This is the visible door of a robot's cargo compartment; it sinks 280 mm behind a curved front of 203 mm inner radius, between side walls at x = ±149 (mm from the robot's upright axis and the floor, door side at -y). The doorway is ±135 wide from 642 up, ±132 at 898, then narrows to ±92 at 925, where a soft seal hangs; the compartment's frame behind has its face at a radius of 189, with a narrow rib out to 195 along its lower edge (below 614) and both sides (x = ±136 to ±138), but is open within ±115 above a lip at 635, and its head stands back to a radius of 177 from 886 up. A driven carrier offers a flat face at y = -165 with screw places at (±80, 583) and (±80, 602), and two guides offer flat faces at x = ±142.5, at y = -112 and 886 up, with M3 threads. The drive pushes with 50 N, a thief with 200 N. It is wiped daily, and 1,000 a year are needed.

A curved, visible panel at this volume is a moulding. I choose PC-ABS, tougher than plain ABS, since people will push on it.

Outside it has a radius of 201 mm, 2 mm behind the front; with a 3 mm wall, its inside clears the frame by 3 mm. It is 292 mm wide, so it overlaps the doorway by 11 mm each side. It reaches down to 575 mm, which hides its lower fixings behind the sill.

The top, at 922 mm, curls inward to meet the seal and ends in a blunt land, not a feather edge. Its corners are cut to follow the doorway.

Four drafted bosses take 4.2 mm thread-forming screws from the carrier, 50 N each on average when a thief pushes down with 200 N. At each upper corner a lug, 2.4 mm thick, reaches back to its guide, so the top can't be levered out. The lugs' 3.4 mm holes lie across the draw and are drilled afterwards.

The part in CadQuery (millimetres):

```python
"""Door."""

from math import cos, radians, sin, tan
import cadquery as cq

SIDES = (1, -1)
BLACK_WALL = 3
SILL_Z = 642
DOORWAY_CORNER_Z = 898
BROW_HALF = 92
DOOR_R, DOOR_CURL_Z, DOOR_LIP_R = 201, 896, 187
DOOR_HALF, DOOR_TOP_HALF, DOOR_Z0, DOOR_TRAVEL = 146, BROW_HALF + 10, 575, 280
DOOR_Z1 = SILL_Z + DOOR_TRAVEL
DOOR_LIP_W, DOOR_LAND = 3.5, [(118, -153.5), (130, -148), (141, -136), (150, -100)]  # the curl ends in a blunt land, along its top and (in x and y) both cut corners
DOOR_SCREW_X, DOOR_SCREW_ZS, DOOR_SEAT_Y = 80, (583, 602), -165
LUG_AT, LUG, LUG_END, LUG_DRAFT = (142.5, -112, 886), (2.4, 16), 7, 0.6  # a lug at each upper corner reaches back to its guide
CAP_TOP_Z = 1000
BOSS = {2.9: (6, 2.3, 3.4), 4.2: (8.5, 3.35, 4.5)}
CLEARANCE = {3: 3.4, 4: 4.5, 5: 5.5, 6: 6.6}


def both_sides(half):
    """A symmetric outline from its right half."""
    return [*half, *[(-x, y) for x, y in reversed(half) if x]]


def facing(y, x=0, z=0):
    """An upright plane at y, drawn in x and z; it extrudes toward the door."""
    return cq.Workplane("XZ", origin=(x, y, z))


def rounded(width, height, corner):
    return cq.Sketch().rect(width, height).vertices().fillet(corner)


def boss(screw, length, depth):
    """A drafted boss for a thread-forming screw, its face at z = 0 and its hole cored to depth."""
    outside, pilot, _ = BOSS[screw]
    draft = tan(radians(0.55))
    return (
        cq.Workplane("XZ")
        .polyline([(pilot / 2, 0), (outside / 2, 0), (outside / 2 + length * draft, length), (0, length), (0, depth), (pilot / 2 - depth * draft, depth)])
        .close()
        .revolve(360, (0, 0, 0), (0, 1, 0))
    )


def gate_land(radius, z):
    """A tab under the middle of a curved panel's hidden edge, where its gate is cut"""
    return facing(0.2 - radius, z=z).placeSketch(rounded(12, 4, 1)).extrude(-2 * BLACK_WALL)


def door_skin(inset, z0):
    """A cylinder whose top curls in under the brow, and over the compartment's lip when the door is down."""
    curl = ((DOOR_Z1 - DOOR_CURL_Z) ** 2 + (DOOR_R - DOOR_LIP_R) ** 2) / (2 * (DOOR_R - DOOR_LIP_R))
    middle, lip = [
        (DOOR_R - curl + (curl - inset) * cos(radians(a)), DOOR_CURL_Z + (curl - inset) * sin(radians(a)))
        for a in (40, 80)
    ]
    return (
        cq.Workplane("XZ")
        .moveTo(0, z0)
        .lineTo(DOOR_R - inset, z0)
        .lineTo(DOOR_R - inset, DOOR_CURL_Z)
        .threePointArc(middle, lip)
        .lineTo(0, lip[1])
        .close()
        .revolve(360, (0, 0, 0), (0, 1, 0))
    )


def door_view(g):
    points = both_sides([(DOOR_HALF + g, DOOR_Z0 - g), (DOOR_HALF + g, DOORWAY_CORNER_Z + g), (DOOR_TOP_HALF + g, DOOR_Z1 + g)])
    return cq.Sketch().polygon([*points, points[0]]).vertices().fillet(8)


def door_form():
    views = facing(-100).placeSketch(door_view(0.6), door_view(-0.6).moved(cq.Location((0, 0, 110)))).loft()
    return door_skin(0, DOOR_Z0 - 10).intersect(views).union(gate_land(DOOR_R, DOOR_Z0))


def door_core():
    top = cq.Workplane("XY", origin=(0, 0, DOOR_CURL_Z))
    core = (
        door_skin(BLACK_WALL, DOOR_Z0 - 60)
        .union(top.circle(DOOR_LIP_R - DOOR_LIP_W).extrude(CAP_TOP_Z - DOOR_CURL_Z))
        .union(
            cq.Workplane("XY", origin=(0, 0, DOOR_CURL_Z))
            .polyline(both_sides(DOOR_LAND))
            .close()
            .extrude(CAP_TOP_Z - DOOR_CURL_Z)
        )
    )
    screw_boss = boss(4.2, 22, 15).rotate((0, 0, 0), (1, 0, 0), 90)
    for x, z in DOOR_SCREWS:
        core = core.cut(screw_boss.translate((x, DOOR_SEAT_Y, z)))
    x, y, z = LUG_AT
    end, root = [
        rounded(*(size + 2 * reach * tan(radians(LUG_DRAFT)) for size in LUG), 0.5)
        for reach in (-LUG_END, 30)
    ]
    for s in SIDES:
        lug = (
            facing(y + LUG_END, s * (x + LUG[0] / 2), z)
            .placeSketch(end, root.moved(cq.Location((0, 0, LUG_END + 30))))
            .loft()
        )
        core = core.cut(lug)
    return core


DOOR_SCREWS = [(s * DOOR_SCREW_X, z) for s in SIDES for z in DOOR_SCREW_ZS]

lug_holes = (
    cq.Workplane("YZ")
    .pushPoints([LUG_AT[1:]])
    .circle(CLEARANCE[3] / 2)
    .extrude(DOOR_HALF, both=True)
)

result = door_form().cut(door_core()).cut(lug_holes)
```
